Two level cross members tie a drone's landing legs together and carry its batteries and water tank; design one of them. Measure from its middle. The axes of the legs, 22 mm tubes that lean 20 degrees from upright, cross its own axis 242.6 mm to each side. A clamp at each leg grips a 20 mm round and puts a level M4 bolt through it at 208.6 mm. The battery floor lies on top and the tank's plate underneath, both held by vertical M5 bolts at 168 mm each side. In hover each M5 bolt brings 135 N down, and twice that in a hard pull-up or landing, when the legs also pull the member lengthwise with about 420 N. It works in spray. 240 are needed a year.

The clamps fix the outside at 20 mm, which leaves the wall, the alloy and the ends to choose. I take drawn 7075-T6 tube with a 1.5 mm wall, sawn to length, drilled in a jig and anodised.

The worst section is at the M5 holes, which cut the top and bottom of the tube, where bending is highest. At double load the moment is 270 N × 74.6 mm = 20 N m. The drilled section's modulus is about 234 mm³, so the stress is 86 MPa, against a yield of 503. The lengthwise pull adds only 6 MPa.

The tube is 453 mm long and ends 16 mm short of each leg's axis. Because the legs lean, their surface reaches 15.4 mm inward from where the axes cross, at the height of the brace's top edge, so a square cut just clears them and needs no mitre.

The part in FreeCAD (millimetres):

```python
"""Brace. Drawn from its middle, it lies along z, with y up."""

from math import radians, tan

import FreeCAD as App
import Part
from FreeCAD import Vector

CLEAR = {3: 3.4, 4: 4.5, 5: 5.5, 6: 6.6}  # clearance holes, ISO 273 medium
SKID_X = 426
SKID_Z = 21
SKID_D = 20
SPLAY = 20
TEE_BOLT = 34
BRACE_Z, BRACE_WALL, BRACE_GAP, BRACE_BOLTS = 525, 1.5, 16, (-168, 168)
BRACE_X = SKID_X - (BRACE_Z - SKID_Z) * tan(radians(SPLAY))
X, Y, Z = Vector(1, 0, 0), Vector(0, 1, 0), Vector(0, 0, 1)


def rod(point, way, d, length):
    return Part.makeCylinder(d / 2, length, point, way)


def cross_hole(point, way, d, length=80):
    return rod(point - way * (length / 2), way, d, length)


def plain_tube(d, wall, z0, z1, holes=()):
    p = rod(Vector(0, 0, z0), Z, d, z1 - z0)
    p = p.cut(rod(Vector(0, 0, z0), Z, d - 2 * wall, z1 - z0))
    for z, way, size in holes:
        p = p.cut(cross_hole(Vector(0, 0, z), way, size))
    return p.removeSplitter()


BRACE = (
    SKID_D,
    BRACE_WALL,
    BRACE_GAP - BRACE_X,
    BRACE_X - BRACE_GAP,
    [
        *((x, Y, CLEAR[5]) for x in BRACE_BOLTS),
        *((s * (BRACE_X - TEE_BOLT), X, CLEAR[4]) for s in (1, -1)),
    ],
)


def make_brace():
    return plain_tube(*BRACE)


result = make_brace()
Part.show(result)
```
